- Closes one end of a robot's hollow cross beam and stops the carriage there; the same piece must fit both ends.
- Datum: lower rear corner of the beam's end; distances are forward / up, in mm.
- Beam end: 100 high, its box 69 deep, with a lip along the top out to 94. M4 threads at 62.5/8, 62.5/86 and 6/94.
- Front cover: lies against the plate at 94 forward, with M3 screws at 31 and 63 up.
- Rubber stop pad, 7 x 30 upright, bonded to the inner face at 88/47. A 12 kg carriage at 0.6 m/s gives about 900 N there.
- Belt tension screw, M3, through the plate at 53/47; it pulls with 74 N at one end of the beam.
- Yearly need: 600.

The stop pad sits near the front edge, 25.5 mm ahead of the nearest screws, so the plate works as a short cantilever. At 10 mm thick, and with the two screw holes taken off its 100 mm height, 900 N gives about 15 N/mm² there. That is little for 6061.

The same thickness leaves 3.5 mm of metal on each side of the M3 threads that hold the cover in the front edge.

The outline is a plain rectangle of 94 x 100 mm. It covers the box and the lip and brings the front edge out to the cover.

All holes through the faces are plain, and the cover's threads lie in the middle of the thickness. The plate can therefore bear on the beam with either face, and so fits both ends. Both ends get the hole for the tension screw, though only one uses it. Milling from block takes two set-ups, and a jig places the edge threads.

CAD program (CadQuery, mm):

```python
"""Beam end plate. The brief's datum, the lower rear corner, lies at y = 240, z = 475; forward is -y, up is +z, and x runs through the thickness."""

import cadquery as cq

PITCH = {3: 0.5, 4: 0.7, 5: 0.8, 6: 1, 8: 1.25}
TAP_DRILL = {3: 2.5, 4: 3.3, 5: 4.2, 6: 5, 8: 6.8}
CLEARANCE = {3: 3.4, 4: 4.5, 5: 5.5, 6: 6.6, 8: 9}
JACK_Z = -4
COLUMN_Y = (145, 240)
BEAM_Z = (475, 575)
BEAM_END_T = 10
BEAM_FRONT = 146
BEAM_FACE = 183
BEAM_AXIS_Z = 522
BEAM_END_SCREWS = [(177.5, 483), (177.5, 561), (234, 569)]
BEAM_COVER_SCREW_Z = (BEAM_AXIS_Z - 16, BEAM_AXIS_Z + 16)

side = cq.Workplane("YZ")
front = cq.Workplane("XZ", origin=(0, BEAM_FRONT, 0))

plate = (
    cq.Workplane("XY", origin=(0, BEAM_FRONT, BEAM_Z[0]))
    .box(BEAM_END_T, COLUMN_Y[1] - BEAM_FRONT, BEAM_Z[1] - BEAM_Z[0], centered=False)
    .copyWorkplane(side)
    .pushPoints(BEAM_END_SCREWS)
    .circle(CLEARANCE[4] / 2)
    .cutBlind(BEAM_END_T)
    .copyWorkplane(side)
    .pushPoints([(BEAM_FACE - JACK_Z, BEAM_AXIS_Z)])  # for the jack screw
    .circle(CLEARANCE[3] / 2)
    .cutBlind(BEAM_END_T)
    .copyWorkplane(front)
    .pushPoints([(BEAM_END_T / 2, z) for z in BEAM_COVER_SCREW_Z])
    .cboreHole(TAP_DRILL[3], 3, 7, depth=7 + 3 * PITCH[3])
)

result = plate
```
